Under each side of our vacuum pump runs a short bearer, and I want one piece to serve left and right. It fits between two cross members that stand 222 mm apart and are 45 mm high.

From its front end and its outer face, the pump's M10 foot bolts stand 21 and 189 mm back and 19 mm in. The feet rest 45 mm above the floor, and each sole is 62 mm long. The bolts measure 36.4 mm over their heads and go in from below after welding, with the frame on the floor. On the right-hand side, the motor's bearer meets the outer face 102 to 137 mm from the front.

The pump weighs about 110 kg with its oil. The belts pull it toward the motor with up to 740 N, 142 mm above the feet, which are 196 mm apart across the pump. One bearer then takes at most 540 + 536 = 1,076 N. Two per pump make 2,000 a year.

Sawn S235 channel, 222 mm long, does this job with two drilled holes in each flange. The web faces outward, so the motor's bearer has a flat face to weld to, and the open side faces in under the pump.

The section is 45 x 35 x 4 mm. That leaves 37 mm between the flanges, just enough to stand a 36.4 mm foot bolt upright inside and lift it through its hole. A lower channel would not let the bolts in once the frame is welded.

The 12 mm holes go through both flanges. Turned upside down, the same piece then fits the other side, and the pump's feet still find their holes on top.

Each foot presses with about 540 N, 15 mm from the web. Over the sole's 62 mm, the flange bends with 540 x 15 / (62 x 4² / 6) = 49 MPa, about a fifth of the steel's yield.

CAD program (OpenSCAD, mm):

```openscad
// Pump rail. Drilled through both flanges, so that one piece serves left and right.

$fn = 96;

RAIL_H = 45;  // parallel flanges without root radii
RAIL_W = 35;
RAIL_T = 4;
PUMP_RAIL_X = 117;
REAR_RAIL_Y = 257;
PUMP_Y = 140;
FOOT_X = 98;
FOOT_Y = 84;
FOOT_HOLE = 12;
eps = 0.01;

PUMP_RAIL_HOLES = [for (y = [-FOOT_Y, FOOT_Y]) [PUMP_Y + y - RAIL_W, PUMP_RAIL_X - FOOT_X]];

// Channel along x, the back of its web on y = 0, its flanges toward +y.
module channel(length) {
    rotate([90, 0, 90])
        linear_extrude(length)
            difference() {
                square([RAIL_W, RAIL_H]);
                translate([RAIL_T, RAIL_T])
                    square([RAIL_W - RAIL_T + eps, RAIL_H - 2 * RAIL_T]);
            }
}

difference() {
    channel(REAR_RAIL_Y - RAIL_W);
    for (p = PUMP_RAIL_HOLES)
        translate([p[0], p[1], -eps])
            cylinder(d = FOOT_HOLE, h = RAIL_H + 2 * eps);
}
```
